Please design the ring that stops the piston at either end of a 32 mm air cylinder. We need 8,000 a year, two per cylinder.

It sits on an end cap, whose flat face is z = 0. The cap has a boss with a 21 mm neck up to z 1.2, then a 22 mm bead ending at z 2. The ring must stay on by itself. The piston should first touch it at z 3.5 and must never reach the boss. The piston's flat face covers diameters from 20 to 30 mm.

Each stop absorbs 0.4 J while air still pushes with 804 N. Air enters along the bore wall, and must reach the whole piston face as it starts away from the ring. Temperature runs from -20 to 80 °C.

An elastic ring that snaps over a bead suits moulding, here in TPU of 90 Shore A. It is 28 mm outside, which leaves 2 mm around it for air, and 3.5 mm thick.

A 21 mm neck, 1.2 long, stretches about 5% to pass the bead. Beyond it the opening widens to 22.4 mm, clear of the bead, so the upper part can squeeze freely.

If the ring gives 0.54 mm, the peak force is 2 x (400 + 804 x 0.54) / 0.54 = 3.1 kN, or about 18 MPa on its upper face. I estimate up to 1.2 mm when warm, against 1.5 mm of room above the boss. Both ends of the temperature range need testing.

Four notches, 3 mm wide and 0.8 deep, let air through to the middle of the piston. Without them only the outer edge would be pushed at the start. The walls have 2° of draft.

CAD program (FreeCAD, mm):

```python
"""Buffer. Its seat lies on z = 0, the face that the piston meets on z = BUFFER_T."""

import math
import FreeCAD as App
import Part
from FreeCAD import Vector

BUFFER_OD, BUFFER_T = 28, 3.5
BUFFER_NECK_D, BUFFER_NECK_L = 21, 1.2  # each buffer snaps over a bead on its cap
BUFFER_MOUTH_D, BUFFER_DRAFT = 22.4, 2
BUFFER_NOTCHES, BUFFER_NOTCH_W, BUFFER_NOTCH_DEPTH = 4, 3, 0.8  # let the air reach the whole piston


def half_section(*corners):
    """The half section of a round piece, from corners given as (diameter, z)."""
    points = [Vector(d / 2, 0, z) for d, z in corners]
    return Part.Face(Part.makePolygon(points + points[:1]))


lean = 2 * math.tan(math.radians(BUFFER_DRAFT))
section = half_section((BUFFER_NECK_D + lean * BUFFER_NECK_L, 0), (BUFFER_OD, 0), (BUFFER_OD - lean * BUFFER_T, BUFFER_T),
                       (BUFFER_MOUTH_D + lean * (BUFFER_T - BUFFER_NECK_L), BUFFER_T), (BUFFER_MOUTH_D, BUFFER_NECK_L),
                       (BUFFER_NECK_D, BUFFER_NECK_L))
buffer = section.revolve(Vector(0, 0, 0), Vector(0, 0, 1), 360)

top = BUFFER_NOTCH_W / 2
bottom = top - BUFFER_NOTCH_DEPTH / math.tan(math.radians(60))
floor = BUFFER_T - BUFFER_NOTCH_DEPTH
profile = Part.Face(Part.makePolygon([Vector(-top, 0, BUFFER_T), Vector(-bottom, 0, floor), Vector(bottom, 0, floor),
                                      Vector(top, 0, BUFFER_T), Vector(-top, 0, BUFFER_T)]))
notch = profile.extrude(Vector(0, -BUFFER_OD, 0))
for k in range(BUFFER_NOTCHES):
    buffer = buffer.cut(notch.rotated(Vector(0, 0, 0), Vector(0, 0, 1), k * 360 / BUFFER_NOTCHES))

result = buffer
Part.show(result)
```
